A hydraulic cylinder extends a telescopic boom. This part closes the barrel's open end, guides the rod and holds the seals.

- Barrel: 50 mm bore, 60 mm outside, with a 53 x 1.5 thread over the last 17 mm. A 6 mm oil port opens into the bore 37.5 mm from the end.
- Rod: 28 mm, chromed, at 100 mm/s.
- Seals from stock: rod seal 28 x 34 in a 6 mm groove; wiper ISO 6195 A, 28 x 36 x 5; O-ring 45 x 3.
- Pressure is 7 MPa. At full stroke the piston stops against this part with 14 kN.
- Oil must reach the piston even when it touches the part.
- A depot must be able to unscrew it with a simple pin spanner.
- Dusty, wet surroundings. Quantity: 60 a year.

The rod can run directly in cast iron, so the part needs no separate guide bush. It is turned from continuous-cast bar in one chucking, which keeps bore, thread and seal grooves concentric.

From the inside out, the nose is 42 mm in diameter and 11 mm long. It leaves a 4 mm wide ring of space under the port, so oil always gets in. Next comes a 49.9 mm land with the O-ring's groove, 2.4 mm deep, which squeezes the 3 mm ring by a fifth. The thread follows. Over its 14 mm, the piston's 14 kN gives about 14,000 / (π × 52 × 7) = 12 MPa in shear. The 60 mm head seats on the barrel's end.

Inside are the grooves for rod seal and wiper, with the wiper outermost to keep dust from the seal. Two 4 mm holes in the face, 6 mm deep, take the pin spanner.

The part in FreeCAD (millimetres):

```python
"""Reach gland. z runs outward from its nose; the barrel's end lies at z = 43."""

import FreeCAD as App
import Part
from FreeCAD import Vector

BORE, ROD, OUTSIDE, LIP = 50, 28, 60, 3  # LIP: the radial section of its seals
RUN = 0.05  # running clearance, added to the rod's diameter for the bore
GLAND_L = 43
GLAND_HEAD = 12
RELIEF = 3
GLAND_NOSE, GLAND_LAND, O_RING_Z, O_RING_GROOVE, SPANNER_HOLE = 11, 26, 16.5, (2.4, 4), (4, 6)
ROD_SEAL, WIPER = (33, 6), (50.5, 5)  # middle and width of their grooves
WIPER_GROOVE = 8
WIPER_MOUTH = 6


def cylinder(d, start, end):
    return Part.makeCylinder(d / 2, end - start, Vector(0, 0, start))


gland_thread = BORE + 3
spanner_radius = OUTSIDE / 2 - 4.5
top_z = GLAND_L + GLAND_HEAD

land = BORE - 0.1
steps = []
start = 0
for d, top in ((BORE - 8, GLAND_NOSE), (land, GLAND_LAND), (gland_thread, GLAND_L - RELIEF), (BORE - 0.4, GLAND_L), (OUTSIDE, top_z)):
    steps.append(cylinder(d, start, top))
    start = top
part = steps[0].multiFuse(steps[1:]).removeSplitter()
part = part.cut(cylinder(ROD + RUN, -1, top_z + 1))
part = part.cut(cylinder(ROD + WIPER_MOUTH, WIPER[0], WIPER[0] + GLAND_HEAD))

rims = []
for e in part.Edges:
    if isinstance(e.Curve, Part.Circle):
        z = e.Curve.Center.z
        at_end = abs(z) < 1e-4 or abs(z - top_z) < 1e-4
        at_land = abs(z - GLAND_NOSE) < 1e-4 and abs(e.Curve.Radius - land / 2) < 1e-4
        if at_end or at_land:
            rims.append(e)
part = part.makeChamfer(0.8, rims)

depth, width = O_RING_GROOVE
low, high = O_RING_Z - width / 2, O_RING_Z + width / 2
part = part.cut(cylinder(OUTSIDE, low, high).cut(cylinder(BORE - 2 * depth, low, high)))
for (z, width), over in ((ROD_SEAL, 2 * LIP), (WIPER, WIPER_GROOVE)):
    part = part.cut(cylinder(ROD + over, z - width / 2, z + width / 2))
for x in (spanner_radius, -spanner_radius):
    part = part.cut(Part.makeCylinder(SPANNER_HOLE[0] / 2, SPANNER_HOLE[1], Vector(x, 0, top_z - SPANNER_HOLE[1])))

result = part
Part.show(result)
```
